A small extra output on a mains transformer, feeding a 12 V regulator through a bridge rectifier. It is the outermost winding.

- The transformer gives 6.46 V a turn at 100 kHz. At least 14 V must remain after the rectifier, which drops about 1.8 V, with the mains 10 % low.
- 0.86 A continuous.
- Reinforced insulation from the other windings and the core: its output can be touched.
- Datum: the coil's middle, Y along its axis, X toward the board. The coil below is 24.4 mm in diameter, taped 30 mm wide, with ridges up to 1.3 high at 61°, 24° and -15° from X toward +Z.
- Two 1.0 mm pins at Y = 20.32, Z = -12.70 and -17.78, each with a wire slot 2.54 to its +Z side.

Two turns would leave 2 x 6.46 x 0.9 - 1.8 = 9.8 V. Three leave 15.6 V, so it has three.

The wire is triple-insulated: 0.6 mm copper, 0.85 over the insulation. Its 0.28 mm² carries 3.0 A/mm², and it needs no further barrier up to its pins.

So few turns don't have to fill the coil's width. They sit in a 5 mm band from Y = 7.5 to 12.5, close to their own pins, which keeps both ends short. The start is laid along the coil first, at -40°, where no ridge lies yet, and the turns go over it and hold it down. The other end leaves from the band's outer edge at -65°. Each end passes its slot and takes one and a half turns round its pin.

The part in build123d (millimetres):

```python
"""Auxiliary winding. Its start is laid first, and the turns go over it."""

from itertools import groupby
from math import acos, cos, degrees, radians, sin
from build123d import *

TUBE_D = 19.7
BOSS_X = 21.2
NOSE_LEAN = 0.025
PITCH, ROW_Y, PLACES = 5.08, 20.32, 10
PLACE_Z = [((PLACES - 1) / 2 - n) * PITCH for n in range(PLACES)]
NEAR, FAR = -1, 1
PIN_D = 1.0
WRAP_TURNS, WRAP_PLAY, WRAP_LIFT = 1.5, 0.05, 0.45
PRIMARY_LAYER = 1.0
AUX_WIRE = 0.6
AUX_LAYER = 0.85
AUX_Y = 7.5
FINE_LAYER = 0.45
OUTER_W = 25.0
SLEEVE_D = 1.3
BARRIER_T = 0.15
ABOVE, BELOW = 1, -1
LEADS = {
    "Inner secondary": (FAR, (16, 4, ABOVE), (24, 2, BELOW)),
    "Primary": (NEAR, (55, 2, ABOVE), (-15, 7, ABOVE)),
    "Outer secondary": (FAR, (54, 2, ABOVE), (61, 1, ABOVE)),
    "Auxiliary winding": (FAR, (-65, 8, ABOVE), (-40, 7, ABOVE)),
}
TAP = (FAR, 2)
LEAD_X, LEAD_TOP_X, LEAD_Y, LEAD_R, LEAD_ROOT, LEAD_RISE = 14.0, 15.5, 15.85, 0.8, 0.5, 2.0


def across(y):
    """The plane square to the coil's axis at y; it looks toward -Y."""
    return Plane.XZ.offset(-y)


def way(angle):
    return Vector(cos(radians(angle)), sin(radians(angle)))


def outermost(rounds, angle):
    return max(rounds, key=lambda c: c[0].dot(way(angle)) + c[1])


def lying_on(rounds, angle, d):
    """The centre of a wire of size d that lies on the coil at this angle."""
    centre, r = outermost(rounds, angle)
    return centre + way(angle) * (r + d / 2)


def grown(rounds, t):
    return [(centre, r + t) for centre, r in rounds]


def crossed(rounds, name, d):
    """The same, with this winding's crossing end laid along it."""
    angle, _, _ = LEADS[name][2]
    return [*rounds, (lying_on(rounds, angle, d), d / 2)]


TUBE = [(Vector(), TUBE_D / 2)]
OVER_INNER = crossed(grown(TUBE, FINE_LAYER), "Inner secondary", SLEEVE_D)
UNDER_PRIMARY = grown(OVER_INNER, BARRIER_T)
OVER_PRIMARY = crossed(grown(UNDER_PRIMARY, PRIMARY_LAYER), "Primary", PRIMARY_LAYER)
UNDER_OUTER = grown(OVER_PRIMARY, BARRIER_T)
OVER_OUTER = crossed(grown(UNDER_OUTER, FINE_LAYER), "Outer secondary", SLEEVE_D)
UNDER_AUX = crossed(grown(OVER_OUTER, BARRIER_T), "Auxiliary winding", AUX_LAYER)
CROSSING = {name: rounds[-1][0] for name, rounds in zip(LEADS, (OVER_INNER, OVER_PRIMARY, OVER_OUTER, UNDER_AUX))}


def section(rounds):
    """The outline of arcs and tangents that is drawn taut over these rounds."""
    touched = [c for c, _ in groupby(outermost(rounds, angle) for angle in range(-180, 181))]
    with BuildSketch() as outline:
        with BuildLine():
            back = last = CenterArc(*rounds[0], 180, 90)
            for (p, r), (q, s) in zip(touched, touched[1:]):
                out = (q - p).normalized().rotate(Axis.Z, -degrees(acos((r - s) / (q - p).length)))
                TangentArc(last @ 1, p + out * r, tangent=last % 1)
                last = Line(p + out * r, q + out * s)
            TangentArc(last @ 1, back @ 0, tangent=last % 1)
        make_face()
    return outline.sketch


def band(under, t, y0, y1):
    """An even layer of wire or tape."""
    with BuildPart() as part:
        with BuildSketch(across(y1)):
            add(section(grown(under, t)))
            add(section(under), mode=Mode.SUBTRACT)
        extrude(amount=y1 - y0)
    return part.part


def at(spot, y):
    """A spot of the coil's section, at y along the axis."""
    return Vector(spot.X, y, spot.Y)


def lead(points, wire, side, place, slot):
    """A winding's own end: along the coil, up the flange, through its slot, then stripped, wound round its pin and dipped."""
    # It is drawn at the size of its copper and without the tin; ridges and gaps have room for its insulation
    pitch = (wire + WRAP_PLAY) * (2 if (side, place) == TAP else 1)
    seat = Plane((BOSS_X + WRAP_LIFT + wire / 2, side * ROW_Y, PLACE_Z[place]), x_dir=(0, -slot, 0), z_dir=(1, 0, 0))
    wrap = seat * Helix(pitch, WRAP_TURNS * pitch, (PIN_D + WRAP_PLAY + wire) / 2)
    top = wrap @ 0 - (wrap % 0) * PITCH / 2
    with BuildPart() as end:
        with BuildLine():
            run = FilletPolyline(*points, (points[-1].X, side * LEAD_Y, points[-1].Z), (LEAD_X, side * LEAD_Y, top.Z * (1 - NOSE_LEAN)),
                                 (LEAD_TOP_X, top.Y, top.Z), top, wrap @ 0, radius=LEAD_R)
        with BuildSketch(Plane(points[0], z_dir=run % 0)):
            Circle(wire / 2)
        sweep(path=Wire([*run.edges(), *wrap.edges()]))
    return end.part


def winding(name, layer, under, wire, y0, y1):
    """A layer with both its ends: one leaves from the edge y1 by its rail, the other crosses from y0."""
    side, (angle, *pin), (cross_angle, *cross_pin) = LEADS[name]
    direct = [at(lying_on(under, angle, wire + WRAP_PLAY), side * (y1 - LEAD_ROOT))]
    crossing = [at(lying_on(under, cross_angle, wire + WRAP_PLAY), side * (y0 + LEAD_ROOT)), at(CROSSING[name], side * (y0 + LEAD_RISE))]
    ends = [lead(direct, wire, side, *pin), lead(crossing, wire, side, *cross_pin)]
    with BuildPart() as coil:
        add([layer, *ends])
    return coil.part


y = OUTER_W / 2

result = winding("Auxiliary winding", band(UNDER_AUX, AUX_LAYER, AUX_Y, y), UNDER_AUX, AUX_WIRE, AUX_Y, y)
```
